In a 230 V servo motor, each coil sits on a bobbin round a stator tooth, and one side of it must be insulated from the next phase's coil and from the iron. With the motor's axis as datum and x along the tooth's middle, the tooth's shoe ends at x = 21.3 mm and the yoke begins at 33. Between them the tooth is 6.6 mm wide. The bobbin's cheeks have their outer faces at x = 21.55 and 32.75, reach 5.45 and 8.3 mm to the side, and are 84 mm long; the iron is 72 long. The neighbouring coil's insulation starts on a plane through the motor's axis at 15° to the tooth, and this coil stays 0.25 mm clear of that plane. The part is slipped on after winding and then cast in resin at class F temperatures (155 °C). We use 480,000 a year.

Only 0.25 mm is free at the cheeks and beside the coil, which rules out a moulded wall. I use a 0.2 mm laminate of polyester film and aramid paper, cut on a steel-rule die and creased hot over a form. That leaves 0.05 mm of play.

The section is a shallow channel. Its web lies along the 15° plane, so two liners lie back to back in each slot and part the phases with 0.4 mm of laminate.

Both edges fold in behind the cheeks and end 3.6 mm from the tooth's middle. They overlap the inner cheek by 1.85 mm and the outer one by 4.7 mm, so a spark can't take the short way round a cheek's edge to the iron.

At 80 mm long, the liner stands 4 mm past the iron at each end and stays within the cheeks. The creases have an inside radius of 0.2 mm.

CAD program (OpenSCAD, mm):

```openscad
// Slot liner. Drawn on the tooth that points along x. Two lie back to back in each slot, and so part the phases too.

$fn = 96;

TEETH = 12;
TOOTH_PITCH = 360 / TEETH;
SHOE_R = 21.3;
YOKE_R = 33;
LINER_T = 0.2;
LINER_L = 80;
LINER_EDGE = 3.6;
LINER_PLAY = 0.05;
BOBBIN_X = [SHOE_R + LINER_PLAY + LINER_T, YOKE_R - LINER_PLAY - LINER_T];

// How far from the tooth's middle a line lies that runs at that depth beside the slot's middle.
function slot_side(x, depth) = x * tan(TOOTH_PITCH / 2) - depth / cos(TOOTH_PITCH / 2);

// The space at that depth under the liner's outside, from the tooth's middle to the slot's side.
module liner_space(depth) {
    inner = BOBBIN_X[0] - LINER_T + depth;
    outer = BOBBIN_X[1] + LINER_T - depth;
    polygon([
        [inner, 0],
        [outer, 0],
        [outer, slot_side(outer, depth)],
        [inner, slot_side(inner, depth)]
    ]);
}

module liner_section() {
    difference() {
        // Both bends turn about the same corners, so the wall stays LINER_T thick.
        offset(r = 2 * LINER_T) liner_space(2 * LINER_T);
        offset(r = LINER_T) liner_space(2 * LINER_T);

        // Open towards the tooth, up to the liner's edges.
        translate([SHOE_R, -LINER_EDGE])
            square([YOKE_R - SHOE_R, 2 * LINER_EDGE]);
    }
}

linear_extrude(height = LINER_L, center = true)
    liner_section();
```
